An arm support's strut has a 22 mm tube that turns by hand inside a fixed pipe, 25 mm outside with a 1 mm wall. This part guides the inner tube at the pipe's mouth. Taking the pipe's top end as datum, the pipe has a groove round its outside from 9.25 to 12.25 mm below it, 24.3 mm across. The inner tube's other support lies about 175 mm further down. A 100 N snag at the shoulder, with the strut at its longest, presses the tube sideways on this part with about 250 N; in normal use the load is small. It works dry, outdoors, from 0 to 50 °C, with dust and rain. Yearly need: 1,000.

A dry guide for a slowly turning aluminium tube suits acetal, turned from bar. Seat and guide are bored in one chucking, so they run true to each other.

The guide is 22.25 mm across, which leaves 0.25 mm of play on the tube. Its land is 3.4 mm long after the chamfer, so the 250 N snag gives 250 / (22 × 3.4) = 3.3 MPa.

Below it a 25.05 mm bore sits over the pipe, up to a step that rests on the pipe's end. A 24.4 mm bead at the mouth snaps into the groove. Passing over the 25 mm pipe stretches it by 0.6 / 24.4 = 2.5 %, and a 0.6 mm chamfer leads it on. The outside is 28 mm, for a wall of about 1.5 mm round the pipe.

CAD program (FreeCAD, mm):

```python
"""Pipe collar."""

import FreeCAD as App
import Part
from FreeCAD import Vector

PIPE_D = 25
COLLAR_D, COLLAR_L, COLLAR_LIP = 28, 16, 4
BEAD_D = 24.4
BEAD_W = 2.5
MID_D = 22


def turned(profile):
    """A body of revolution about z through points (diameter, z, chamfer)."""
    points = [Vector(d / 2, 0, z) for d, z in chamfered(profile)]
    face = Part.Face(Part.makePolygon(points + points[:1]))
    return face.revolve(Vector(0, 0, 0), Vector(0, 0, 1), 360)


def chamfered(profile):
    points = []
    for k, (d, z, *edge) in enumerate(profile):
        for near in (profile[k - 1], profile[(k + 1) % len(profile)]) if edge else ():
            way = Vector((near[0] - d) / 2, near[1] - z, 0).normalize() * edge[0]
            points.append((d + 2 * way.x, z + way.y))
        points += [] if edge else [(d, z)]
    return points


COLLAR_BORE, COLLAR_GUIDE, COLLAR_FOOT = PIPE_D + 0.05, MID_D + 0.25, COLLAR_LIP - COLLAR_L
COLLAR = [
    (BEAD_D, COLLAR_FOOT, 0.6),
    (COLLAR_D, COLLAR_FOOT, 0.4),
    (COLLAR_D, COLLAR_LIP, 1),
    (COLLAR_GUIDE, COLLAR_LIP, 0.6),
    (COLLAR_GUIDE, 0),
    (COLLAR_BORE, 0),
    (COLLAR_BORE, COLLAR_FOOT + BEAD_W),  # leaves the bead at the mouth
    (BEAD_D, COLLAR_FOOT + BEAD_W),
]

result = turned(COLLAR)
Part.show(result)
```
